- One of two live contacts in the lid of a gel tank; it drops onto a fixed pin. 10,000 a year.
- Datum: its mouth.
- Pin: standard 4 mm plug, 3.9 in diameter, entering 13.5; the socket must accept the full standard 19. A sprung cage on the pin is 4.3 across when free and must be pressed to 4.0.
- Lead: 0.75 mm² stranded copper, soldered in at the rear. A ferrule on its jacket begins 27.5 behind the mouth.
- A soft boot, 10 in outside diameter, is moulded round the socket and must hold it against a pull of 6 N.
- 200 V DC, 0.2 A, in damp air above salt buffer.

A round contact with a bore at each end is a bar-turning job. Brass C360 cuts cleanly and solders well; nickel plating protects it from the damp salt air.

The front bore is 4.0 mm, reamed, and 19 mm deep, with a 0.5 mm chamfer to lead in the pin and close its spring. An outside diameter of 6 mm leaves a 1 mm wall and 2 mm of boot around it.

The rear has a solder cup 1.5 mm wide and 3 mm deep for the strands. At 24.5 mm overall, a solid web remains between the two drill points, so solder can't run into the contact bore, and the ferrule stays 3 mm clear.

A groove 1.5 mm wide and 0.4 mm deep lies behind the front bore, where the metal is thick. The boot flows into it and holds the socket endways.

CAD program (CadQuery, mm):

```python
"""Socket."""

from math import radians, tan
import cadquery as cq

LEAD_IN = 0.5
SOCKET_D = 6
SOCKET_L = 24.5
BORE_D = 4
BORE_L = 19
CUP_D = 1.5
CUP_L = 3
KEY_W = 1.5
KEY_DEPTH = 0.4


def rise(length, angle):
    return length * tan(radians(angle))


def drill_point(d):
    return rise(d / 2, 90 - 118 / 2)


def turned(*outline):
    """A solid of revolution about Z from its (radius, z) corners."""
    return cq.Workplane("XZ").polyline(outline).close().revolve(360, (0, 0), (0, 1))


def keyed(r, z):
    """The corners of a groove from z up, by which a moulding holds on to a contact."""
    return [(r, z), (r - KEY_DEPTH, z), (r - KEY_DEPTH, z + KEY_W), (r, z + KEY_W)]


SOCKET_KEY_Z = BORE_L + 2

r, bore, cup = SOCKET_D / 2, BORE_D / 2, CUP_D / 2

result = turned((bore + LEAD_IN, 0), (r, 0), *keyed(r, SOCKET_KEY_Z), (r, SOCKET_L), (cup, SOCKET_L), (cup, SOCKET_L - CUP_L),
                (0, SOCKET_L - CUP_L - drill_point(CUP_D)), (0, BORE_L + drill_point(BORE_D)), (bore, BORE_L), (bore, LEAD_IN))
```
